Two shells form the rounded, coloured shoulder of a toy robot, and this is one of them; they meet on a plane through the swing axis, and turn with the arm beside the torso's flat wall. Measured out from that wall, a carrier blade 6 mm thick, centred on the plane, reaches 10.2 mm above and below the axis as far as 6.6 mm, behind a collar of 14.4 mm diameter and 1.5 mm thickness, and offers 3 mm through holes at 3.7 mm, 7.5 mm above and below the axis, which both shells share. The upper arm pivots at 15 mm on a disc 20.6 mm across and 17.2 mm wide, its rims rounded to 7.2 mm, hangs from it by a neck 11.6 mm wide, swings 45 degrees outward from parallel to the wall, and has its shoulders 11.6 mm from the pivot, of which the inner one slopes down toward the wall at 31 degrees from 4.3 mm inside the pivot; a child must not be able to pull the shell off, and 200,000 are needed yearly.

A thin shell with a good surface at this volume means injection-moulded ABS, in its own colour. The curved wall is 1.9 mm, because I sink a decorative panel 0.7 mm into it and want 1.2 mm left there; the flat walls toward the torso and the arm have no panel and are 1.5 mm. An oval stands on that panel, 0.35 mm above its floor. It is raised because a dimple across the parting would not leave the mould.

Each half holds 7 mm of the arm's slot, which leaves 1.2 mm beside the neck. The lower edge lies 11.1 mm from the pivot and turns up at 45 degrees, so the arm's shoulders pass it with 0.5 mm. On its inner side it drops to 14.6 mm below the axis, along the slope of the arm's inner shoulder and as far clear of it. Toward the torso the gap is 0.8 mm.

Two posts land on the blade's face and carry 2.94 mm pegs that stop just short of the middle plane, so that the other half's pegs fit the same holes. Solid posts would be 3.9 mm thick where they join the 1.9 mm wall, and would leave sink marks in the visible face. So each post is a cross of two ribs, 5 mm long and 0.9 mm thick at the blade, which with their draft meet the wall at 1.1 mm. One runs into the flat wall toward the torso. The other stands 0.4 mm outward of the peg's centre, which leaves the core at least 1 mm of steel beside that wall, where a centred one would leave 0.7 mm. Each peg carries on the same two ribs, cut back to 2.94 mm across, because the core leaves past the peg and would be caught behind a round one. Pegs and seam are cemented, which leaves a child nothing to unclip.

CAD program (FreeCAD, mm):

```python
"""Shoulder cap B."""

import math
import FreeCAD as App
import Part
from FreeCAD import Vector

WALL = 1.5
DRAFT = 1.0
CORE_DRAFT = 0.7                # bosses, bores and deep flat faces
SLIP = 0.06                     # a peg under its hole, in which it is cemented or only locates
SPREAD_AT = 15                  # from the seat to the spread pivot
SPREAD_RANGE = 45
CAP_ROWS = [(0.5, -13, 13.5, 14, 14, 2.5), (3, -13.8, 15, 15.2, 15.2, 2.6), (6, -13.6, 15.3, 15.6, 15.6, 2.6), (13, -15.2, 15, 16.5, 16.5, 2.6), (19, -15.8, 13.8, 16, 16, 2.6),
            (23.5, -14.5, 11.5, 14.2, 14.2, 2.6), (26.3, -11.5, 8, 11.6, 11.6, 2.6), (27.8, -7.5, 3, 8.8, 8.8, 2.6)]
CAP_PEGS, CAP_PEG_D, CAP_SLOT = [(3.7, 7.5), (3.7, -7.5)], 3, 7
CAP_CROSS = (5, 0.9, 0.4)       # the two ribs behind a peg: length, thickness at the blade, and how far one stands off the peg's centre, to leave the core steel beside the flat wall
CAP_WALL, CAP_SUNK = 1.9, 0.7
CAP_PANEL, CAP_OVAL = [(7.3, 18), (7.3, -4.8, 4), (20.6, -4.2, 5), (20.6, 18)], (13.8, 3.2, 6)   # the sunk panel; the place and half axes of the oval on its top
SWING_COLLAR = 14.4
TONGUE_HALF = 3                 # the shoulder joint's blade
BLOCK_TOP = -11.6


def sin(degrees):
    return math.sin(math.radians(degrees))


def cos(degrees):
    return math.cos(math.radians(degrees))


def tan(degrees):
    return math.tan(math.radians(degrees))


def polar(r, degrees, about=(0, 0)):
    return about[0] + r * cos(degrees), about[1] + r * sin(degrees)


def even(rows, step):
    """Rows at even steps, on curves that pass through the given ones and never overshoot them."""
    steps = [math.hypot(b[0] - a[0], max(abs(v - u) for u, v in zip(a[1:], b[1:]))) for a, b in zip(rows, rows[1:])]
    rates = [[(v - u) / h for u, v in zip(a, b)] for a, b, h in zip(rows, rows[1:], steps)]
    slopes = [rates[0], *([2 * p * q / (p + q) if p * q > 0 else 0 for p, q in zip(a, b)] for a, b in zip(rates, rates[1:])), rates[-1]]
    out, count = [], max(round(sum(steps) / step), 5)
    for i in range(count):
        s, k = i * sum(steps) / (count - 1), 0
        while k < len(steps) - 1 and s > steps[k]:
            s, k = s - steps[k], k + 1
        t, h = s / steps[k], steps[k]
        out.append([(1 + 2 * t) * (1 - t) ** 2 * a + t * (1 - t) ** 2 * h * p + t * t * (3 - 2 * t) * b + t * t * (t - 1) * h * q for a, b, p, q in zip(rows[k], rows[k + 1], slopes[k], slopes[k + 1])])
    return out


def inset_rows(rows, by, ways):
    """Rows moved in square to the skin. ways: for each size after the station, the way that is outward."""
    out = []
    for k, row in enumerate(rows):
        a, b = rows[max(k - 1, 0)], rows[min(k + 1, len(rows) - 1)]
        slopes = [way * (b[i] - a[i]) / (b[0] - a[0]) for i, way in enumerate(ways, 1)]
        mean = sum(slopes) / len(slopes)
        shift = by * mean / math.hypot(1, mean)
        out.append((row[0] + shift, *(v + way * (s * shift - by * math.hypot(1, s)) for v, way, s in zip(row[1:], ways, slopes)), *row[len(ways) + 1:]))
    return out


def spline(points, start, end):
    """A cubic curve through points at parameters 0, 1, 2..., with the given derivatives at its ends."""
    last = len(points) - 1
    slopes = [start, *(Vector() for _ in range(last - 1)), end]
    for _ in range(60):
        for i in range(1, last):
            slopes[i] = ((points[i + 1] - points[i - 1]) * 3 - slopes[i - 1] - slopes[i + 1]) * 0.25
    inner = [points[i] * 2 - points[i + 1] + (slopes[i] * 2 + slopes[i + 1]) * (1 / 3) for i in range(1, last)]
    poles = [points[0], points[0] + start * (1 / 3), *inner, points[-1] - end * (1 / 3), points[-1]]
    curve = Part.BSplineCurve()
    curve.buildFromPolesMultsKnots(poles, [4] + [1] * (last - 1) + [4], [float(i) for i in range(last + 1)], False, 3)
    return curve.toShape()


def bow(y, fine, count=12):
    """The closed section at y whose curved side follows the dense points (x, z), from the parting back to it."""
    fine = [Vector(x, y, z) for x, z in fine]
    run = [0]
    for a, b in zip(fine, fine[1:]):
        run.append(run[-1] + (b - a).Length)
    points = [fine[0]]
    for k in range(1, count):
        s = run[-1] * k / count
        i = max(j for j, r in enumerate(run) if r <= s)
        points.append(fine[i] + (fine[i + 1] - fine[i]) * ((s - run[i]) / (run[i + 1] - run[i])))
    points.append(fine[-1])
    start, end = (Vector(-tan(3 * DRAFT), 0, way).normalize() * (run[-1] / count) for way in (1, -1))
    return Part.Wire([spline(points, start, end), Part.LineSegment(fine[-1], fine[0]).toShape()])


def arch(y, x0, x1, high, n):
    """A section that rises from the parting with draft; n = 2 is an ellipse, 4 nearly square."""
    fine = []
    for k in range(181):
        rise = sin(k) ** (2 / n) if 0 < k < 180 else 0
        half = (x1 - x0) / 2 - tan(2 * DRAFT) * high * rise
        fine.append(((x0 + x1) / 2 + half * math.copysign(abs(cos(k)) ** (2 / n), cos(k)), high * rise))
    return bow(y, fine)


def skin(rows, inset=0, step=4):
    """Half of a sculpted body, lofted along Y and standing on the parting."""
    rows = inset_rows([(*r[:4], r[5]) for r in rows], inset, (-1, 1, 1))
    return Part.makeLoft([arch(*row) for row in even(rows, step)], True, False, False, 8)


def outline(points):
    """A closed outline through corners (x, y) or (x, y, radius)."""
    marks = []
    for k, p in enumerate(points):
        before, here, after = (Vector(*q[:2]) for q in (points[k - 1], p, points[(k + 1) % len(points)]))
        r, a, b = p[2] if len(p) > 2 else 0, (before - here).normalize(), (after - here).normalize()
        half = math.degrees(a.getAngle(b)) / 2
        marks.append((here + a * (r / tan(half)), here + (a + b).normalize() * (r / sin(half) - r), here + b * (r / tan(half))) if r else (here,))
    edges = []
    for mark, following in zip(marks, marks[1:] + marks[:1]):
        if len(mark) > 1:
            edges.append(Part.Arc(*mark).toShape())
        edges.append(Part.LineSegment(mark[-1], following[0]).toShape())
    return Part.Wire(edges)


def grown(points, by):
    """The points of an outline, moved outward by a distance."""
    turn = math.copysign(1, sum(a[0] * b[1] - a[1] * b[0] for a, b in zip(points, points[1:] + points[:1])))
    out = []
    for k, p in enumerate(points):
        before, here, after = (Vector(*q[:2]) for q in (points[k - 1], p, points[(k + 1) % len(points)]))
        a, b = (here - before).normalize(), (after - here).normalize()
        n, m = Vector(a.y, -a.x, 0) * turn, Vector(b.y, -b.x, 0) * turn
        q = here + (n + m) * (by / (1 + n.dot(m)))
        convex = math.copysign(1, a.cross(b).z * turn)
        out.append((q.x, q.y, max(p[2] + by * convex, 0.15)) if len(p) > 2 and p[2] else (q.x, q.y))
    return out


def rect(x0, x1, y0, y1):
    return [(x0, y0), (x1, y0), (x1, y1), (x0, y1)]


def oval(a, b, n, at=(0, 0)):
    """Points round an oval of half axes a and b and fullness n."""
    return [polar((abs(cos(k) / a) ** n + abs(sin(k) / b) ** n) ** (-1 / n), k, at) for k in range(0, 360, 18)]


def mesa(points, z0, z1, draft=DRAFT):
    """An outline raised from z0 to z1, narrowing by its draft; with a negative draft it widens."""
    levels = [(z0, 0), (z1, abs(z1 - z0) * tan(draft))]
    return Part.makeLoft([outline(grown(points, -by)).translated(Vector(0, 0, z)) for z, by in levels], True, True)


def across(points, x0, x1):
    """A prism along X from its profile (y, z)."""
    face = Part.Face(outline(points))
    face.Placement = App.Placement(Vector(x0, 0, 0), App.Rotation(Vector(1, 1, 1), 120))
    return face.extrude(Vector(x1 - x0, 0, 0))


def peg(at, d, z0, z1):
    """A peg from its root at z0 down to a lead-in at z1; a short one in a close hole has no draft."""
    lead = 0.3
    shank = Part.makeCylinder(d / 2, z0 - z1 - lead, Vector(*at, z1 + lead))
    tip = Part.makeCone(d / 2 - lead, d / 2, lead, Vector(*at, z1))
    # Turned to keep the seam clear of the ribs
    return shank.fuse(tip).rotated(Vector(*at, 0), Vector(0, 0, 1), 135)


def cap_skin(inset=0):
    return skin(CAP_ROWS, inset, 2.5).rotated(Vector(0, 0, 0), Vector(0, 0, 1), -90)


def cap_line(inset=0):
    """The cap's outline: flat toward the torso, and clear of the upper arm through its spread."""
    reach = -BLOCK_TOP - 0.5 - inset
    corner = (SPREAD_AT + reach * tan(SPREAD_RANGE / 2), -reach, reach * 0.95)
    return [(0.8 + inset, 25), (0.8 + inset, -14.6 + inset, 0), (4.5, -14.6 + inset * 1.1, 1.5), (SPREAD_AT - 4.5 - inset * 0.3, -reach, 3), corner, (27.5 - inset, corner[1] + (27.5 - inset - corner[0]) * tan(SPREAD_RANGE), 3), (27.5 - inset, 25)]


def cap_body(inset=0):
    return cap_skin(inset * CAP_WALL / WALL).common(mesa(cap_line(inset), 0, 18, CORE_DRAFT))


def cap_notches():
    """The slot in which the upper arm swings, and the opening for the shoulder joint."""
    return [across([(-20, 0), (-20, CAP_SLOT), (3, CAP_SLOT), (8.5, CAP_SLOT - 1.5, 6), (12.3, 2.5, 4), (12.5, 0)], 20, 32),
            across([(-20, 0), (-20, CAP_SLOT), (-5, CAP_SLOT), (-5, 0)], 8.5, 20),
            across([(-10.4, 0), (-10.35, TONGUE_HALF), (10.35, TONGUE_HALF), (10.4, 0)], -1, 3.2),
            Part.makeCylinder((SWING_COLLAR + 0.3) / 2, 3.6, Vector(2.6, 0, 0), Vector(-1, 0, 0))]


def cap_cross(x, y):
    """The outlines of the two ribs that cross at a peg."""
    long, thick, off = CAP_CROSS
    return [rect(x - long / 2, x + long / 2, y - thick / 2, y + thick / 2), rect(x + off - thick / 2, x + off + thick / 2, y - long / 2, y + long / 2)]


def make_shoulder_cap_A():
    """Cemented to the shoulder joint by its pegs, and to the other half along the whole seam."""
    ribs = [(at, line) for at in CAP_PEGS for line in cap_cross(*at)]
    inside = [mesa(line, TONGUE_HALF, 18, -CORE_DRAFT) for _, line in ribs]
    # The oval stands on the sunk panel, since a dimple across the parting would not leave the mould
    rim = Part.BSplineCurve()
    rim.interpolate(Points=[Vector(x, 8, z) for x, z in oval(*CAP_OVAL[1:], 2, (CAP_OVAL[0], -1))], PeriodicFlag=True)
    pad = Part.Face(Part.Wire([rim.toShape()])).extrude(Vector(0, 12, 0))
    part = cap_body()
    part = part.cut(mesa(CAP_PANEL, 0, 18, -DRAFT).cut(cap_skin(CAP_SUNK)).cut(pad.common(cap_skin(CAP_SUNK / 2))))
    part = part.cut(cap_body(WALL).cut(inside))
    part = part.cut(cap_notches())
    # The pegs carry on the ribs, since the core between these would be caught behind a round peg
    pegs = [peg(at, CAP_PEG_D - SLIP, TONGUE_HALF, 0.05).common(mesa(line, TONGUE_HALF, 0, CORE_DRAFT)) for at, line in ribs]
    return part.fuse(pegs).removeSplitter()


part = make_shoulder_cap_A()

result = part.mirror(Vector(0, 0, 0), Vector(0, 0, 1))
Part.show(result)
```
